- Keeps furniture and clothing from pressing the stop button on the calf of a powered leg. A finger must still reach it.
- Datum: the button's axis, on the circuit board's face.
- Button: body 10 x 9.4 mm and 9 high; round cap 12 mm across, from 13 to 20 mm above the board.
- Only one fixing point is free: an M3 screw of the board at x = 2.5, y = 13, with a head of 5.7 mm that is reached from above.
- The board's edge is at x = 8; overhanging it higher up is allowed.
- A buzzer stands beside the button: 12 mm across and 9.5 high, with its axis at x = -5.5, y = -13.
- Loads: knocks in daily wear, -10 to 40 °C, dry.
- Needed: 5 a year.

A ring whose rim stands above the cap lets a fingertip in and keeps a flat surface off. The rim is at 22 mm, 2 mm over the cap. Its bore of 16 mm leaves 2 mm round the cap.

One screw alone would let the ring swing. So the lower part closes in to 14 mm round the switch body, whose corners measure 13.7 mm across. Body and screw together hold the ring in place.

Down there the wall is 1 mm, which keeps the outside at 16 mm, level with the board's edge. From 10 mm up, above the screw's head, it widens on a cone to 19 mm with a wall of 1.5 mm, and still leaves the screwdriver room. The foot is a tongue, 2 mm thick and 7 wide.

Where the brief has it, the buzzer is too close. Its axis is 14.12 mm from the button's, and the radii of ring and buzzer, 8 and 6 mm, leave a gap of 0.12 mm. A printed wall varies by more than that, so the ring may jam on the buzzer. The wall of 1 mm has nothing to spare, so the circuit board's designer is asked to move the buzzer 0.5 mm away, to y = -13.5. The board has room there: the nearest screw head is still 4 mm off. The axes are then 14.58 mm apart and the gap is 0.58 mm, enough for the ring's play of 0.15 mm on the switch body and some 0.3 mm of error in the print. The guard keeps its shape.

The stepped tube with its tongue is printed in PA12 powder: it needs no supports, and the nylon takes knocks without splintering.

The model, in CadQuery:

```python
"""Button guard. Its rim stands above the stop button, so that a finger presses it and furniture doesn't."""

import math
import cadquery as cq

CLEAR = {3: 3.4, 4: 4.5, 5: 5.5, 6: 6.6, 10: 10.5}
PANEL_HOLES = [(x, y) for x in (-22.5, 22.5) for y in (-22.5, 14)]
BUTTON = (20, 1)
BUTTON_BODY, BUTTON_HIGH = (10, 9.4, 9), 20
SHROUD_WAIST, SHROUD_BORE, SHROUD_WALL, SHROUD_PROUD = 14, 16, 1.5, 2  # the guard round the button


def corners(section):
    """The radius and z of each corner of a half section, with its chamfers cut."""
    points, out = [(c[0] / 2, c[1]) for c in section], []
    for k, corner in enumerate(section):
        (r, z), size = points[k], corner[2] if len(corner) > 2 else 0
        for r1, z1 in (points[k - 1], points[(k + 1) % len(points)]) if size else ():
            length = math.hypot(r1 - r, z1 - z)
            out.append((r + (r1 - r) * size / length, z + (z1 - z) * size / length))
        if not size:
            out.append((r, z))
    return out


GUARD_SCREW = PANEL_HOLES[-1]

screw = cq.Vector(*GUARD_SCREW) - cq.Vector(*BUTTON)
step, top = BUTTON_BODY[2] + 1, BUTTON_HIGH + SHROUD_PROUD

# the foot, under a screw of the board
foot = (
    cq.Workplane("XY")
    .center(screw.x / 2, screw.y / 2)
    .slot2D(screw.Length + 7, 7, math.degrees(math.atan2(screw.y, screw.x)))
    .extrude(2)
    .cut(cq.Workplane("XY").circle(SHROUD_WAIST / 2).extrude(2))
    .cut(cq.Workplane("XY").center(screw.x, screw.y).circle(CLEAR[3] / 2).extrude(2))
)

shroud = (
    cq.Workplane("XZ")
    .polyline(corners((
        (SHROUD_WAIST, 0), (SHROUD_BORE, 0), (SHROUD_BORE, step),
        (SHROUD_BORE + 2 * SHROUD_WALL, step + SHROUD_WALL), (SHROUD_BORE + 2 * SHROUD_WALL, top, 0.4),
        (SHROUD_BORE, top, 0.3), (SHROUD_BORE, step + SHROUD_WALL + 1), (SHROUD_WAIST, step + SHROUD_WALL),
    )))
    .close()
    .revolve(360, (0, 0, 0), (0, 1, 0))
)

result = foot.union(shroud)
```
